Last piece of a robot's washable jacket: it closes the gap between the wrist's cover and the bare tool end. Heights are from the last joint's gap, negative toward the tool.

- The metal collar beneath is 98 mm across down to −14.5 and narrows to 94 mm at −21.
- Near the gap, an elastic band from −8 to −3, 100 mm outside, lies under the piece and is sewn to it.
- Over the same 5 mm, a grooved plastic ring is stitched on outside. The edge of the wrist's cover runs in its groove. The ring is slit, so it opens as the piece stretches.
- At the tool end an elastic hem tape, 5.5 mm wide, is sewn on outside.
- Two connector caps, 10 mm across, stand at −34, 90° apart, and reach 56 mm from the axis. They stay free, but the piece has to get past them.
- It turns with the collar, so it is not twisted.
- Coolant mist and swarf; 400 a year.

The piece must stretch over the caps and then lie close, so it is coated stretch fabric, 0.55 mm thick. It is drawn over a round pad and trimmed at both ends.

Passing both caps at once takes about 17 mm more girth than the 295 mm of the 94 mm end, a stretch of 6 %. The fabric gives that, so no zip is needed, and a closed ring has no seam to leak.

The inside is 100 mm across from −3 to −15, to lie on the elastic band. It then narrows to 94 mm at −22 and follows the collar to −28. That last 6 mm is straight, which gives the hem tape a cylinder to grip. The edge ends 1 mm short of the connector caps, so they can be unscrewed with the jacket on.

The model, in FreeCAD:

```python
"""Flange cuff."""

import FreeCAD as App
import Part
from FreeCAD import Vector

SMALL_R = 49
SMALL_SPIGOT = 13
COLLAR_R = 47
COLLAR_WAIST = -21
CLOTH = 0.55
INNER_CUFF = 1.55
INNER_END = -3
HEM_Z = -28


def half_section(profile):
    points = [Vector(r, 0, z) for r, z in profile]
    return Part.Face(Part.makePolygon(points + points[:1]))


def flange_cuff_profile():
    """The inside of the cuff on the flange collar."""
    r = SMALL_R + INNER_CUFF - CLOTH
    return [(COLLAR_R, HEM_Z), (COLLAR_R, COLLAR_WAIST - 1), (r, -SMALL_SPIGOT - 2), (r, INNER_END)]


inside = flange_cuff_profile()
outside = [(r + CLOTH, z - drop) for (r, z), drop in zip(inside, (0, 0.1, 0.1, 0))]

result = half_section(inside + outside[::-1]).revolve(Vector(0, 0, 0), Vector(0, 0, 1), 360)
Part.show(result)
```
